Something has to hold a ball nut endwise in the carriage of a linear stage, without squeezing it round its outside, and let it out again for replacement.

- The nut is a steel cylinder, 26 mm outside and 56 mm long, pushed against a floor in the carriage.
- From the nut's outer face to the carriage's end face there are 6.5 mm. A plastic cap closes that end, so nothing may stand out.
- The bore there is threaded M28 × 1, and the thread runs 2 mm past the nut's face.
- A 15 mm ball screw turns through the middle and must not be touched.
- Peak thrust from the nut: 2,150 N, either way.
- It is reached only from the end. Light grease, indoors.
- Needed: 200 a year.

A threaded ring does this in the room there is. It pushes on the nut's end face only, so the ball track keeps its shape.

The ring is 6 mm long, which leaves it 0.5 mm below the carriage's face. Its M28 × 1 thread has about 5 mm of full length between the chamfers. Tightened to 10 Nm, the ring clamps the nut with about 2,400 N at a friction of 0.15, more than the thrust, so the nut stays on its floor. Counting half of that cylinder as metal in shear, and all the thrust on top of the clamping, (2,400 + 2,150) / (π × 27 × 5 / 2) = 21 MPa, so plain free-cutting steel is enough. It is turned and threaded from bar.

The bore is 16 mm, 0.5 mm clear of the screw all round. There is no room outside for a hexagon or slots, so a pin spanner turns it by two 2 mm holes, 3 mm deep and 21.5 mm apart, drilled in a jig. The 0.5 mm chamfers start the thread. A small drop of low-strength threadlocker on the clean thread keeps the ring from working loose as the thrust reverses. It goes on the outermost turn only, the last to enter the carriage. There, at about 6 N/mm², it adds 7 Nm to the 9 Nm that undo the clamping, and each pin of the spanner takes 16,000 / 21.5 = 740 N, which hardened pins bear. With the whole thread wetted it would take some 44 Nm, and the pins would break.

CAD program (FreeCAD, mm):

```python
"""Lock ring 86. z = 0 is the face that pushes on the nut; z runs out toward the carriage's end face."""

import math
import FreeCAD as App
import Part
from FreeCAD import Vector

screw = 15
ring = (28, 6)
RING_PIN = 2
LEAD_IN = 0.5
POINT_ANGLE = 140
DOWN = Vector(0, 0, -1)
SIDES = (1, -1)


def ring_holes():
    d, length = ring
    r, depth = RING_PIN / 2, length / 2
    point = r / math.tan(math.radians(POINT_ANGLE / 2))
    holes = []
    for side in SIDES:
        y = side * (d + screw) / 4
        drill = Part.makeCylinder(r, depth, Vector(0, y, length), DOWN)
        tip = Part.makeCone(r, 0, point, Vector(0, y, length - depth), DOWN)
        holes.append(drill.fuse(tip))
    return holes


d, length = ring
part = Part.makeCylinder(d / 2, length)
part = part.makeChamfer(LEAD_IN, [e for e in part.Edges if isinstance(e.Curve, Part.Circle)])
part = part.cut(Part.makeCylinder((screw + 1) / 2, length))
for hole in ring_holes():
    part = part.cut(hole)

result = part
Part.show(result)
```
